- A socket on the side of a robot's turret that takes one tine of a fork truck. Two work as a pair.
- Tines to accept: up to 100 by 40 mm.
- Datum: the outer face of an upright steel plate, 25 mm thick, from which the socket sticks out square. The pair's centres are 217 mm to each side of the plate's middle.
- A rib of the plate, 12 mm thick, stands on the socket's top out to 110 mm from the datum, 171 mm from the plate's middle.
- Load: the arm weighs 1,150 kg, and each socket bears half of it, 5.6 kN. The weight acts 335 mm behind the datum face, so it also bends the socket where it joins the plate.
- Rough handling by drivers, indoors.
- Quantity: 400 a year.

I use a length of rectangular hollow section, 120 by 60 mm with a 6 mm wall. It leaves 108 by 48 mm inside, so the largest tine enters with 4 mm to spare on every side.

The hard case is bending at the plate: 5.6 kN × 335 mm = 1.9 kN m. The section has a modulus of about 38 cm³, which gives some 50 MPa. S355 bears far more than that, and the reserve is for a tine that is driven in crooked or jerked upward.

The socket is 190 mm long. It is sawn square at both ends and welded to the plate round its edge. Folding it from sheet would only add a seam. It is painted after welding.

The part in build123d (millimetres):

```python
"""Fork pocket. The origin is the middle of the tube; x runs outward from the plate, whose outer face is at x = -95, and z runs up."""

from build123d import *

TUBE_WALL = 4
TUBE_R = 2
FORK_TUBE = (120, 60, 190)
FORK_WALL = 6


def outline(corners=(), rounds=(), blend=0, less=()):
    """A polygon of (x, y, corner radius), joined by the circles in rounds and bitten by those in less; blend rounds the corners that are left."""
    with BuildSketch() as sketch:
        if corners:
            points = [c[:2] for c in corners]
            turn = sum(a[0] * b[1] - a[1] * b[0] for a, b in zip(points, points[1:] + points[:1]))
            Polygon(*(points if turn > 0 else points[::-1]), align=None)
            for x, y, radius in (c for c in corners if len(c) == 3):
                fillet(sketch.vertices().sort_by_distance((x, y, 0))[0], radius)
        for circles, mode in ((rounds, Mode.ADD), (less, Mode.SUBTRACT)):
            for x, y, radius in circles:
                with Locations((x, y)):
                    Circle(radius, mode=mode)
        if blend:
            fillet([v for v in sketch.vertices() if is_corner(v, sketch.edges())], blend)
    return sketch.sketch


def is_corner(vertex, edges):
    a, b = [e.tangent_at(t) for e in edges for t in (0, 1) if (e.position_at(t) - Vector(vertex)).length < 1e-4]
    return abs(a.dot(b)) < 0.9999


def box_tube(wide, high, length, mitre=False, wall=TUBE_WALL):
    """Hollow section along x."""
    with BuildPart() as tube:
        with BuildSketch(Plane.YZ):
            RectangleRounded(wide, high, wall + TUBE_R)
            RectangleRounded(wide - 2 * wall, high - 2 * wall, TUBE_R, mode=Mode.SUBTRACT)
        extrude(amount=length / 2, both=True)
        if mitre:
            extrude(outline([(side * (length / 2 - wide / 2 + y), y) for side, y in ((1, -wide), (1, wide), (-1, wide), (-1, -wide))]), high, both=True, mode=Mode.INTERSECT)
    return tube.part


result = box_tube(*FORK_TUBE, wall=FORK_WALL)
```
